- Holds the removable leg of a log lifter under its conical steel socket.
- Datum: the socket's underside, 40 mm behind its front end. The socket's radius there is 19.4 mm, growing 0.035 mm per mm rearwards.
- Leg: flat steel, 25 mm wide fore and aft and 12 mm thick, leaning 4 degrees forward at the foot. It slides in from below and must have under 1 mm of play before tightening.
- Two M10 bolts run crosswise through the leg's centreline, 14 and 37 mm below the datum.
- Loads at the foot, 192 mm down: 1050 N rearwards as the log lifts; separately, 1.2 kN upwards, 122 mm to one side.
- Fixed to the socket for good. Painted, as is the leg, 80 micrometres a face; mud and rain.
- 4,000 a year, with little money for tooling.

A U folded from one 4 mm plate gives two cheeks and a web in a single press stroke. S235 folds and welds easily.

The U is open at the back. When the bolts are tightened they can therefore draw the cheeks onto the leg, and friction holds it. The gap is 12.7 mm: 0.7 mm of play bare, about 0.4 mm painted. The inside bends have a 4 mm radius, and the web stands 4 mm ahead of the leg, so the leg's corners miss them.

The rearward load puts 1050 x 178 / 23 = 8.1 kN on the lower bolt. Should the leg ever slip, two 4 mm cheeks on a 10 mm bolt feel about 100 MPa. The cheeks reach 48 mm down to cover that bolt.

At the top they flare 14 mm rearwards into gussets, which lengthens the weld. The web is notched to the socket's round. The 10.5 mm holes are drilled through both cheeks at once, in a jig.

The part in CadQuery (millimetres):

```python
"""Bracket. A U whose cheeks and notched web seat on the socket."""

from math import atan, degrees, radians, sqrt, tan
import cadquery as cq

SOCKET_L = 285
NOSE_D = 36
MOUTH_D = 56
TAPER = degrees(atan((MOUTH_D - NOSE_D) / 2 / SOCKET_L))
BOLT_HOLE = 10.5
LEG_W = 25
LEG_T = 12
BRACKET_AT, BRACKET_L, LEAN = 40, 48, 4
BRACKET_T, BEND_R, CHEEK_BACK, GUSSET = 4, 4, 15, 14
BRACKET_GAP = LEG_T + 0.7  # 0.4 of play after the powder coat, until the bolts are tightened
BRACKET_B = BRACKET_GAP + 2 * BRACKET_T
MITRE = LEAN - TAPER
STAND_BOLTS = (14, 37)  # these count down from the socket's underside


def socket_r(at):
    return NOSE_D / 2 + at * tan(radians(TAPER))


def sag(at, gap):
    """How far the socket's round rises away from its underside at two plates that hang this gap apart."""
    return socket_r(at) - sqrt(socket_r(at) ** 2 - (gap / 2) ** 2)


BRACKET_FRONT = -LEG_W / 2 - BEND_R - BRACKET_T  # the leg's corners stay clear of the bends
GUSSET_AT = BRACKET_AT + CHEEK_BACK + GUSSET


def cheek_profile():
    """One side of the bracket; it flares into a gusset, and its top edge lies on the socket."""
    def top(x):
        return x, x * tan(radians(MITRE)) + sag(GUSSET_AT, BRACKET_GAP)

    return (
        cq.Workplane("XY")
        .polyline([top(BRACKET_FRONT), (BRACKET_FRONT, -BRACKET_L), (CHEEK_BACK, -BRACKET_L), (CHEEK_BACK, -GUSSET),
                   top(CHEEK_BACK + GUSSET)])
        .close()
    )


# Open at the back, so that the bolts draw the cheeks onto the leg
gap = (
    cq.Workplane("XY", origin=(BRACKET_FRONT + BRACKET_T, 0, 0))
    .box(2 * BRACKET_L, 3 * BRACKET_L, BRACKET_GAP, centered=(False, True, True))
    .edges("|Y and <X")
    .fillet(BEND_R)
)
socket = (
    cq.Workplane("YZ")
    .moveTo(socket_r(GUSSET_AT), 0)
    .circle(socket_r(GUSSET_AT))
    .extrude(BRACKET_FRONT - 1)
    .rotate((0, 0, 0), (0, 0, 1), MITRE)
)
bolts = (
    cq.Workplane("XY")
    .pushPoints([(0, -down) for down in STAND_BOLTS])
    .circle(BOLT_HOLE / 2)
    .extrude(BRACKET_B, both=True)
)
bracket = (
    cheek_profile()
    .extrude(BRACKET_B / 2, both=True)
    .edges("|Z")
    .filter(lambda e: abs(e.Center().x - CHEEK_BACK) < 0.01)
    .fillet(BRACKET_T / 2)
    .edges("|Y and <X")
    .fillet(BEND_R + BRACKET_T)
    .cut(gap)
    .cut(socket)
    .cut(bolts)
)

result = bracket
```
